On each side of a lifting door, one pin carries both a door arm and the end of a 140 N gas spring, and this part keeps the two apart. The pin's shoulder is 7.96 across and 24.5 long between a fixed boss and its head. The arm lies against the boss and is 7.94 thick, or up to 0.35 more; the spring's eye is 8 thick and 16 across, and its body, 18 across, runs alongside the arm. The arm swings 78 degrees, and everything must turn freely without grease, above wafers in a clean room. We use 240 a year.

No grease is allowed, so the spacer itself has to slide: acetal runs dry against metal and needs no coating.

The spring's body overhangs its eye by (18 - 8) / 2 = 5 toward the arm. A length of 8 leaves 3 between them. It also fits the pin: with the thickest arm, 8.29 + 8 + 8 = 24.3 against 24.5, so the stack still turns when the pin is tight. The bore is 8.2, loose on the shoulder, because the spacer only guides sideways and carries none of the spring's force. At 14 across it stays within the eye's 16. It is turned and drilled from rod, with 0.5 chamfers at both ends, so it can go on either way round.

The model, in build123d:

```python
"""Pin spacer."""

import math
from build123d import *

EDGE = 0.5  # chamfer on turned edges
CENTRE = ((0, 0),)
CUT = Mode.SUBTRACT
PIN_D = 8
PIN_STEP = 8
PIN_PLAY = 0.2
PIN_SPACER_D = 14


def across(axis, start, end):
    """The sketch plane from which a feature runs between two coordinates along an axis."""
    low, high = sorted((start, end))
    return {"x": Plane.YZ.offset(low), "y": Plane.XZ.offset(-high), "z": Plane.XY.offset(low)}[axis]


def outline(points):
    """A face through corners (u, v), or (u, v, radius) where they are rounded."""
    spots, corners, edges = [Vector(p[0], p[1]) for p in points], [], []
    for k, (point, here) in enumerate(zip(points, spots)):
        back, on = (spots[k - 1] - here).normalized(), (spots[(k + 1) % len(spots)] - here).normalized()
        if len(point) > 2 and point[2]:
            half = math.acos(back.dot(on)) / 2
            leg, crown = point[2] / math.tan(half), point[2] / math.sin(half) - point[2]
            corners.append((here + back * leg, here + (back + on).normalized() * crown, here + on * leg))
        else:
            corners.append((here,))
    for before, corner in zip(corners[-1:] + corners, corners):
        if (corner[0] - before[-1]).length > 1e-6:
            edges.append(Edge.make_line(before[-1], corner[0]))
        if len(corner) > 1:
            edges.append(Edge.make_three_point_arc(*corner))
    return Face(Wire(edges))


def rounds(d, axis, start, end, at=CENTRE, mode=Mode.ADD):
    with Locations(*[across(axis, start, end).location * Pos(*point) for point in at]):
        Cylinder(d / 2, abs(end - start), align=(Align.CENTER, Align.CENTER, Align.MIN), mode=mode)


def holes(d, axis, start, end, at=CENTRE):
    rounds(d, axis, start, end, at, CUT)


def turned(profile, mode=Mode.ADD):
    """Revolves corners (radius, z) about z."""
    revolve(Plane.XZ * outline(profile), Axis.Z, mode=mode)


bore = PIN_D + PIN_PLAY
outside = PIN_SPACER_D
length = PIN_STEP
depth = None

rim = outside / 2
with BuildPart() as bush:
    turned([(0, 0), (rim - EDGE, 0), (rim, EDGE), (rim, length - EDGE), (rim - EDGE, length), (0, length)])
    holes(bore, "z", 0, depth or length)

result = bush.part
```
